- Sprung plunger in the latch that holds a drone's rotor arm open.
- Datum: the face that its springs stand on.
- It slides in an 8.1 mm bore that runs 12 mm back from the datum.
- Round its stem sit four disc springs, 18 mm outside and 8.2 inside. They are 4.8 mm long at 1,230 N with the latch shut.
- Shut, an 8 mm hardened cross pin lies with its centre 13 mm in front of the datum. It arrives from the side and must push the plunger back 0.3 mm on the way. It swings on a lever whose pivot lies 27 mm behind the datum and 2.5 mm off the plunger's axis, on the side that the pin comes from.
- With the latch open, the springs must stay captive at 5.1 mm.
- Rain, dust and chemicals; greased seldom.
- 4,800 a year.

The cross pin slides under full spring load, so contact pressure decides the material. Over a 10 mm wide flat the load is 123 N/mm, and on a 4 mm pin radius the pressure is √(123 × 115,000 / (π × 4)) = 1,060 MPa at rest. Stainless 420 at 52 HRC stands that and the weather. On its way up the cone, though, the pin touches at a point only, and near the flat, under some 1,200 N, the pressure peaks at about 3,600 MPa. The steel starts to yield there at about 1.6 × 1,480 = 2,370 MPa, so the pin will press a shallow track up the cone and over the flat's rim. Whether that track stays smooth with so little grease, a latch worked for its whole life must show. It is turned, hardened, ground on stem and face, and passivated.

The head is 18 mm across, to cover the springs, and 4.2 mm thick. Round its flat a cone falls 1 mm over 4 mm, a 14° ramp. With the latch open the tappet stands 0.3 mm forward, and the pin should meet the ramp and not an edge. The inside of the pin's arc lies 40.08 − 4 = 36.08 mm from the lever's pivot, and the head's rim √(35.3² + 6.5²) = 35.89 mm. The pin clears the rim by 0.19 mm, and the stem's play in its bore lets the rim rise by no more than 0.12 / 12 × 9 = 0.09 mm. A cone that falls only 0.85 mm, a 12° ramp, clears the pin by 0.04 mm, less than that play, so the pin could strike the rim.

The stem is 7.98 mm, free in its bore by 0.12. A 6 mm groove near its end takes an E-clip that stops against the back of the bore, and so keeps the springs at 5.1 mm.

CAD program (CadQuery, mm):

```python
"""Latch tappet. z = 0 is the underside of its head, 4.8 in front of the datum with the latch shut; z points toward the cross pin."""

import cadquery as cq

TOWER_X = (7, 19)
DISC_SPRING = (18, 8.2, 1)
STACK_L = 4.8
TAPPET_R, TAPPET_HEAD_T, TAPPET_FLAT_R, TAPPET_RAMP, TAPPET_LIFT = 3.99, 4.2, 5, 1, 0.3


def turned(profile):
    """A body of revolution about z, from its (radius, z) corners."""
    return cq.Workplane("XZ").polyline(profile).close().revolve(360, (0, 0), (0, 1))


def ring(inside, outside, z0, z1):
    return cq.Workplane("XY", origin=(0, 0, z0)).circle(outside / 2).circle(inside / 2).extrude(z1 - z0)


TAPPET_X = TOWER_X[1] + STACK_L  # the underside of its head with the latch shut, on the scale on which TOWER_X gives the bore's back and the datum
TAPPET_CLIP = (6, 0.7)  # DIN 6799: groove and thickness. With the latch open it keeps the springs at 960 N
TAPPET_GROOVE = TOWER_X[0] - TAPPET_X - TAPPET_LIFT
TAPPET_END = TAPPET_GROOVE - 2.9
TAPPET_STEM = [(TAPPET_R - 0.5, TAPPET_END), (TAPPET_R, TAPPET_END + 0.5), (TAPPET_R, 0), (DISC_SPRING[0] / 2, 0)]
TAPPET_CONE = [(DISC_SPRING[0] / 2, TAPPET_HEAD_T - TAPPET_RAMP), (TAPPET_FLAT_R, TAPPET_HEAD_T)]

tappet = turned([(0, TAPPET_END), *TAPPET_STEM, *TAPPET_CONE, (0, TAPPET_HEAD_T)]).cut(
    ring(TAPPET_CLIP[0], 10, TAPPET_GROOVE - TAPPET_CLIP[1], TAPPET_GROOVE + 0.1)
)

result = tappet
```
